Design the output hub of a 100:1 joint reducer: it carries the robot arm and forms the back half of a crossed roller bearing's inner ring. From the split plane, in the middle of 3 mm rollers on a 35.9 mm circle, the arm's face lies 7.5 mm back, with ten M3 on a 25 mm circle and a 12 H7 register 3 mm deep. Forward lie the ring's other half (4 mm) and a thin gear's boss (4 mm), both with 11 mm bores to be centred here. Six M3 x 12 screws on a 17 mm circle clamp them, and two 3.01 mm dowels on that circle, pressed in from the arm's side, take 35 N m. An 8 mm motor shaft may reach to 4 mm in front of the split plane. A lip seal runs on 31 mm, its inner face 3.8 mm behind the split plane. Grease must not pass. 2,000 are needed yearly.

One piece does the centring: a 10.99 mm nose passes through the ring half's 11 mm bore and into the boss's, where it ends 0.5 mm below the boss's face. It is bored to 9.4 mm, so the 8 mm shaft end can turn inside it. Behind that the hub is solid, which keeps the grease in.

It is turned from 100Cr6 bar and tapped from both sides. The raceway alone is hardened, so the threads stay soft. Nose, split face and raceway are ground in one holding, so they run true to each other.

The clamping screws enter 4 mm, into 5 mm of thread. Where an output hole lies straight outside a clamping hole, 1 mm of steel remains between the threads. The dowel holes go right through, honed to 3 mm so that the 3.01 mm pins are tight. They are honed with the ring's other half and the boss screwed on, so that all three pieces' holes line up; the three then stay a set. At 35 N m each pin carries 35 / (2 x 0.0085) = 2,060 N. The rim steps down to 31 mm for the seal, 0.3 mm clear of its inner face.

CAD program (OpenSCAD, mm):

```openscad
/* Cup hub. The back half of the output bearing's inner ring, closed in the middle to keep the grease in.
The split plane is at z = -15.5, and +Z points forward, away from the arm. */

$fn = 96;
eps = 0.01;

EDGE = 0.3;  // lead-in on bores, spigots and outer edges
BREAK = 0.2;  // on small edges
PILOT_PLAY = 0.01;  // off the diameter of each spigot; spigots and their bores are ground
M3_D = 3;
M3_PITCH = 0.5;
M3_DEPTH = 5;
M3_DRILLED = 6;
ROLLER_D = 3;
VEE = ROLLER_D / sqrt(2) + 0.005;
RING_GAP = 0.3;  // from the pitch circle to each ring
SEAL_SEAT = 3.2;
CUP_BACK = -22.5;
CUP_RACE_D = 35.9;
CUP_RACE_Z = -15.5;
HUB_D = 31;
FLOOR_HOLE_D = 11;  // centres the flexspline and the hub's cap on the hub's nose
NOSE_END = -8;
NOSE_BORE = 9.4;
NOSE_FLOOR = -12;
FLOOR_CIRCLE = 17;
FLOOR_SCREWS = 6;
DOWELS = 2;
DOWEL_HOLE = 3;
HUB_BACK = -23;
OUTPUT_CIRCLE = 25;
OUTPUT_HOLES = 10;  // M3
OUTPUT_PILOT_D = 12;
OUTPUT_PILOT_DEPTH = 3;  // H7

rim = CUP_RACE_D / 2 - RING_GAP;
shoulder = CUP_BACK + SEAL_SEAT + EDGE;
pilot = HUB_BACK + OUTPUT_PILOT_DEPTH;
nose = (FLOOR_HOLE_D - PILOT_PLAY) / 2;

module circle_of(diameter, count, start = 0) {
    for (k = [0 : count - 1])
        rotate([0, 0, start + 360 * k / count])
            translate([diameter / 2, 0, 0])
                children();
}

// The thread, and the core hole below it, from z = 0 down.
module tapped_hole() {
    core = (M3_D - M3_PITCH) / 2;
    cone = core / tan(70);
    rotate_extrude()
        polygon([
            [0, eps],
            [M3_D / 2, eps],
            [M3_D / 2, -M3_DEPTH],
            [core, -M3_DEPTH],
            [core, -M3_DRILLED],
            [0, -M3_DRILLED - cone]
        ]);
}

// A through hole with a lead-in at the hub's back.
module dowel_hole() {
    r = DOWEL_HOLE / 2;
    rotate_extrude()
        polygon([
            [0, HUB_BACK - eps],
            [r + EDGE + eps, HUB_BACK - eps],
            [r, HUB_BACK + EDGE],
            [r, CUP_RACE_Z + eps],
            [0, CUP_RACE_Z + eps]
        ]);
}

module hub_body() {
    rotate_extrude()
        polygon([
            [0, NOSE_FLOOR],
            [0, pilot],
            // output pilot
            [OUTPUT_PILOT_D / 2, pilot],
            [OUTPUT_PILOT_D / 2, HUB_BACK + EDGE],
            [OUTPUT_PILOT_D / 2 + EDGE, HUB_BACK],
            // seal seat
            [HUB_D / 2 - EDGE, HUB_BACK],
            [HUB_D / 2, HUB_BACK + EDGE],
            [HUB_D / 2, shoulder],
            [rim - BREAK, shoulder],
            [rim, shoulder + BREAK],
            // raceway, from the rim to the split
            [rim, CUP_RACE_Z - (VEE - RING_GAP)],
            [CUP_RACE_D / 2 - VEE, CUP_RACE_Z],
            // nose
            [nose, CUP_RACE_Z],
            [nose, NOSE_END - EDGE],
            [nose - EDGE, NOSE_END],
            [NOSE_BORE / 2 + BREAK, NOSE_END],
            [NOSE_BORE / 2, NOSE_END - BREAK],
            [NOSE_BORE / 2, NOSE_FLOOR]
        ]);
}

difference() {
    hub_body();

    translate([0, 0, CUP_RACE_Z])
        circle_of(FLOOR_CIRCLE, FLOOR_SCREWS)
            tapped_hole();

    translate([0, 0, HUB_BACK])
        circle_of(OUTPUT_CIRCLE, OUTPUT_HOLES)
            rotate([0, 180, 0])
                tapped_hole();

    // midway between two floor screws
    circle_of(FLOOR_CIRCLE, DOWELS, 180 / FLOOR_SCREWS)
        dowel_hole();
}
```
